- Sits on the end of one stator tooth and keeps the coil's wire off the iron where it turns round. Both ends of twelve teeth: 720,000 a year.
- Datum: the stack's end face; radii from the motor's axis.
- Tooth: from the 32 mm bore to radius 24.6, and 4.4 wide but for its tip. The tip, inside radius 16.7, widens until a slot mouth of 2 is left to the next tooth.
- Locating hole in the stack: slot 2.4 x 1 at radius 25, long side across the tooth, 1.4 deep.
- Slot films stand 2 out of the stack on both sides of the tooth. The wire must pass over their edges.
- Coil: 0.5 mm wire, wound under tension between radii 17 and 24.3, building up 2.4 high. The needle needs 1.4 between neighbouring coils.
- A casting surrounds the coil ends at radius 26.3; a circuit board lies 6.2 from the stack.
- Winding at about 130 °C; resin is injected round it later.

The wire bends round this piece while hot resin and a 130 °C winding work on it, so it is PPS-GF40, which stays stiff at that heat. At 720,000 a year it is moulded, parted at the face that lies on the stack.

A saddle as wide as the tooth lifts the wire. It is 2.6 mm high, 0.6 above the film's edges, and its upper corners are rounded by 0.6 so that they don't cut the enamel.

Two cheeks hold the coil in: one at the bore, one at the yoke. The coil's top comes to 5.0, so cheeks of 6.2 stand 1.2 above it and reach exactly to the board. The outer cheek ends at radius 26.05, clearing the casting by 0.25; a flat on its back gives the gate's stub room. Neighbouring outer cheeks leave the needle its 1.4 mm.

A peg of 2.3 x 0.9, 1.3 long, locates it in the stack until the coil holds it down.

The model, in CadQuery:

```python
"""Tooth insulator. It stands between the cuffs of two liners, and lifts the wire over their edges."""

import math
import cadquery as cq

TEETH = 12
STACK_D = 55.5
STACK_BORE = 32
TOOTH_W = 4.4
TIP_R = 16.7
YOKE_R = 24.6
SLOT_MOUTH = 2
PEG_R = 25
PEG_W = 1
PEG_L = 2.4
PEG_H = 1.3
LINER_R = 0.5
LINER_CUFF = 2
COIL_IN_R = 17
COIL_GAP = 1.4
SADDLE_R, CHEEK_H, CHEEK_R, CHEEK_FLAT = 0.6, 6.2, 26.05, 25.75  # the cheek clears the front ring's bore, and its flat leaves room for the gate's vestige
SADDLE_H = LINER_CUFF + SADDLE_R


def lean(height, degrees):
    return height * math.tan(math.radians(degrees))


HALF_PITCH = 180 / TEETH


def sector(inner, outer, gap):
    """One tooth's share of the ring between two flats, less the gap to its neighbours."""
    half = [(r, lean(r, HALF_PITCH) - gap / 2 / math.cos(math.radians(HALF_PITCH))) for r in (inner, outer)]
    points = [(x, -y) for x, y in half] + half[::-1]
    return points + points[:1]


def cheeks(outer_r, inner_to, outer_from):
    """The two walls of an insulator, between which the coil is wound."""
    return (
        cq.Sketch()
        .polygon(sector(STACK_BORE / 2 - 1, inner_to, SLOT_MOUTH))
        .polygon(sector(outer_from, outer_r + 1, COIL_GAP))
        .circle(outer_r, mode="i")
        .circle(STACK_BORE / 2, mode="s")
    )


half = TOOTH_W / 2
walls = (
    cheeks(CHEEK_R, TIP_R, YOKE_R)
    .rect(2 * CHEEK_FLAT, STACK_D, mode="i")
    .push([(TIP_R, 0), (YOKE_R, 0)])
    .rect(2 * (COIL_IN_R - TIP_R), TOOTH_W - 2 * LINER_R)
    .reset()
    .clean()
)
insulator = cq.Workplane("XY").placeSketch(walls).extrude(CHEEK_H, taper=0.6)

saddle = (
    cq.Workplane("YZ", origin=(TIP_R - 0.2, 0, 0))
    .polyline([(-half, 0), (half, 0), (half - 0.05, SADDLE_H), (0.05 - half, SADDLE_H)])
    .close()
    .extrude(YOKE_R - TIP_R + 0.4)
    .edges("|X and >Z")
    .fillet(SADDLE_R)
)
peg = (
    cq.Workplane("XY")
    .center(PEG_R, 0)
    .slot2D(PEG_L - 0.1, PEG_W - 0.1, 90)
    .extrude(-PEG_H)
)

result = insulator.union(saddle).union(peg)
```
